Job: hold a guide roller down on its upright axle, and fill the height up to the head of the bolt that clamps the stack.

Heights count from the axle's top face, a flat ring of 8.4 mm inside and 12.8 mm outside diameter. The roller's web ends 0.3 mm below that face and has a 14 mm bore. Round it the roller has a pocket at least 47 mm wide, whose rim stands 7.7 mm above the face. The bolt is M8, and the underside of its washer, 16 mm across, lies at 27.1 mm. The bolt clamps with up to 10 kN.

The roller turns while this piece stands still. It is splashed with dirty water and sits where people grab the squeegee. Two per machine, 300 machines a year.

The height is given, 27.1 mm; what I choose is the shape between roller and washer. The lower part is 22 mm in diameter, so it covers the rim of the 14 mm bore by 4 mm all round and the roller can't climb off. It stays well inside the 47 mm pocket. This part is 12 mm high and so stands clear of the roller's rim.

Above it a neck of 13 mm diameter is enough to carry the washer. At its chamfered top the ring is 65 mm², so 10 kN make 153 MPa, a little more than the 137 MPa on the axle's face below. That rules out plastic, and aluminium would corrode in a wet joint with steel, so it is stainless 304.

The piece is turned from bar in two chuckings, with an 8.4 mm bore. The shoulder has a 1 mm chamfer and the other outer edges are broken, since hands come here.

The model, in CadQuery:

```python
"""Roller cap."""

import cadquery as cq

BLADE_H = 60
CARRIER_T = 8
ROLLER_Z = 76
ROLLER_H = 23
ROLLER_HEAD = 120

CARRIER_TOP = BLADE_H + CARRIER_T
ROLLER_WEB = ROLLER_H - 8
AXLE_TOP = ROLLER_Z + ROLLER_WEB + 0.3 - CARRIER_TOP
CAP_TOP = ROLLER_HEAD - 1.6 - CARRIER_TOP - AXLE_TOP
ROLLER_CAP = [(4.2, 0), (10.5, 0), (11, 0.5), (11, 11), (10, 12), (6.5, 12), (6.5, CAP_TOP - 0.3), (6.2, CAP_TOP), (4.2, CAP_TOP)]

result = cq.Workplane("XZ").polyline(ROLLER_CAP).close().revolve(360, (0, 0), (0, 1))
```
